Each of a drone's eight carbon propellers is clamped to its motor by four M3 x 16 cap screws on a 23 mm circle. Their heads, 5.5 mm across, would dig into the hub. A part between heads and hub must spread their force and centre itself. The hub is 36 mm across and 8 mm high, with 3.2 mm screw holes and a 10 mm bore, into which the motor's own spigot reaches 4 mm from below. The motor's threads are 7 mm deep. The rotor turns at up to 4,000 rpm with 2.8 N m and a thrust of 73 N, outdoors. 480 are needed a year.

Friction should carry the torque, so that the screws are not sheared. At the screw circle, 2.8 N m / 0.0115 m = 243 N. With a friction coefficient of 0.2 that takes about 1,220 N of clamping, or 305 N per screw. Under a bare head this presses the carbon with 19 MPa. Under a 34 mm disc it is about 1.5 MPa.

The disc is 2.5 mm thick. With the 8 mm hub, this leaves 5.5 mm of a 16 mm screw in the motor's thread, short of its bottom. A spigot of 9.9 mm centres the plate, as an offset plate would shake the rotor. It is 2.5 mm long and stays 1.5 mm clear of the motor's spigot.

Everything except the four 3.4 mm holes is concentric, so the part is turned and parted from 6061-T6 bar, then drilled in a jig. Tumbling removes the burrs, and anodising keeps the aluminium apart from the carbon.

CAD program (FreeCAD, mm):

```python
"""Hub plate."""

import math
import FreeCAD as App
import Part
from FreeCAD import Vector

CLEAR = {3: 3.4, 4: 4.5, 5: 5.5}  # clearance holes, ISO 273
HUB_D = 36
HUB_CIRCLE = 23
HUB_BORE = 10
HUB_PLATE = 2.5


def circle_of(diameter, count=4):
    return [(diameter / 2 * math.cos(a), diameter / 2 * math.sin(a)) for a in (2 * math.pi * (k + 0.5) / count for k in range(count))]


def hub_plate_profile():
    """Radius and height, from the spigot that centres it in the propeller to the top."""
    spigot, rim = HUB_BORE / 2 - 0.05, HUB_D / 2 - 1
    return [(spigot - 0.5, -2.5), (spigot, -2), (spigot, 0), (rim, 0), (rim, HUB_PLATE - 0.8), (rim - 0.8, HUB_PLATE)]


profile = hub_plate_profile()
outline = [(0, profile[0][1]), *profile, (0, HUB_PLATE), (0, profile[0][1])]
face = Part.Face(Part.makePolygon([Vector(r, 0, z) for r, z in outline]))
plate = face.revolve(Vector(0, 0, 0), Vector(0, 0, 1), 360)
holes = [Part.makeCylinder(CLEAR[3] / 2, HUB_PLATE + 2, Vector(x, y, -1)) for x, y in circle_of(HUB_CIRCLE)]

result = plate.cut(holes)
Part.show(result)
```
